Design the top of an outrunner motor's rotor, the piece that joins its steel ring and magnets to the shaft and gives the propeller a seat. Heights are from the motor's foot.

The shaft has a 5.53 mm press seat and, below it, a 7.5 mm collar whose top is at height 14.4. The propeller's underside is at 17.2. The ring has a 25.9 mm bore, is 27.8 mm across and ends at 13.5. Inside it, 14 magnets, 4.2 mm wide, are spaced evenly with their tops at 11.8; nothing else spaces them. The still stator is 22 mm across up to 11.8, and its windings reach 13.3.

Torque is 0.1 N m at most and speed 27,000 rpm. Cooling air has to get through to the windings. We need 8,000 a year, and they must run true.

Running true comes first. I turn the outside, spigot and bore in one chucking, from 6061-T6 aluminium to keep the rotor light.

The bore is 5.5 mm, a 0.03 mm press on the shaft, and its lower face bears on the collar at 14.4. The spigot is 25.94 mm, 0.04 over the ring's bore, with a chamfer to start it.

The spigot runs down to 10.8, 1 mm past the magnets' tops. There I mill 14 slots, 4.26 mm wide, which space the magnets with 0.06 mm of play. Inside, a 22.8 mm recess clears the stator by 0.4 mm all round and the windings by 1.1 mm in height.

The top is 1.5 mm thick, with five windows between spokes for the air. Each window lies in a 0.8 mm deep scoop that runs out through the rim. A raised seat, 11 mm across, brings the propeller to 17.2, clear of the scoops.

CAD program (CadQuery, mm):

```python
"""Bell cap."""

import cadquery as cq

BELL_D, SEAT_D, SEAT_H = 27.8, 11, 17.2
STATOR_H = 6.8
STACK = 5
RING_BORE = 25.9
RING_TOP = 13.5
MAGNETS = 14
MAGNET_W = 4.2
MAGNET_TOP = STATOR_H + STACK
COMB_H, COMB_SLOT = 1, MAGNET_W + 0.06  # the teeth at the end of the cap's spigot, which space the magnets
CAP_BAND, CAP_TOP, CAP_TOP_D = 13.9, 15.9, 23.8
CAP_SPIGOT, CAP_FIT, CAP_LEAD_IN, CAP_CEILING, CAP_RECESS, CAP_BORE = MAGNET_TOP - COMB_H, 0.04, 0.3, 14.4, 22.8, 5.5
WINDOWS, WINDOW = 5, [(5.9, 1.6), (11.1, 4.2)]  # half of one: radius, half width
WINDOW_R, SCOOP_DEPTH = 1.3, 0.8  # each window lies in a scoop that runs out through the rim


def rounded(half, floor):
    """A cutter from the floor up, inside the half outline and its mirror image, each corner rounded."""
    return (
        cq.Workplane("XY", origin=(0, 0, floor))
        .polyline([(x, -y) for x, y in half] + half[::-1])
        .close()
        .extrude(SEAT_H - floor)
        .edges("|Z")
        .fillet(WINDOW_R)
    )


def cap_window():
    return rounded(WINDOW, CAP_CEILING)


def cap_scoop():
    """A window's sides, carried on past the rim."""
    (x0, y0), (x1, y1) = WINDOW
    half = [(x0, y0), (BELL_D / 2 + 1, y0 + (y1 - y0) * (BELL_D / 2 + 1 - x0) / (x1 - x0))]
    return rounded(half, CAP_TOP - SCOOP_DEPTH)


bore, spigot = CAP_BORE / 2, (RING_BORE + CAP_FIT) / 2
cap = (
    cq.Workplane("XZ")
    .polyline([
        (bore, CAP_CEILING + CAP_LEAD_IN),
        (bore + CAP_LEAD_IN, CAP_CEILING),
        (CAP_RECESS / 2, CAP_CEILING),
        (CAP_RECESS / 2, CAP_SPIGOT),
        (spigot - CAP_LEAD_IN, CAP_SPIGOT),
        (spigot, CAP_SPIGOT + CAP_LEAD_IN),
        (spigot, RING_TOP),
        (BELL_D / 2, RING_TOP),
        (BELL_D / 2, CAP_BAND),
        (CAP_TOP_D / 2, CAP_TOP),
        (SEAT_D / 2, CAP_TOP),
        (SEAT_D / 2, SEAT_H),
        (bore, SEAT_H),
    ])
    .close()
    .revolve(360, (0, 0, 0), (0, 1, 0))
)

# a slot for the end of each magnet
slots = (
    cq.Workplane("XY", origin=(0, 0, CAP_SPIGOT))
    .polarArray(RING_BORE / 2, 0, 360, MAGNETS)
    .rect(COMB_SLOT, COMB_SLOT)
    .extrude(COMB_H)
)
cap = cap.cut(slots)

for cutter in (cap_window(), cap_scoop()):
    for i in range(WINDOWS):
        cap = cap.cut(cutter.rotate((0, 0, 0), (0, 0, 1), i * 360 / WINDOWS))

result = cap
```
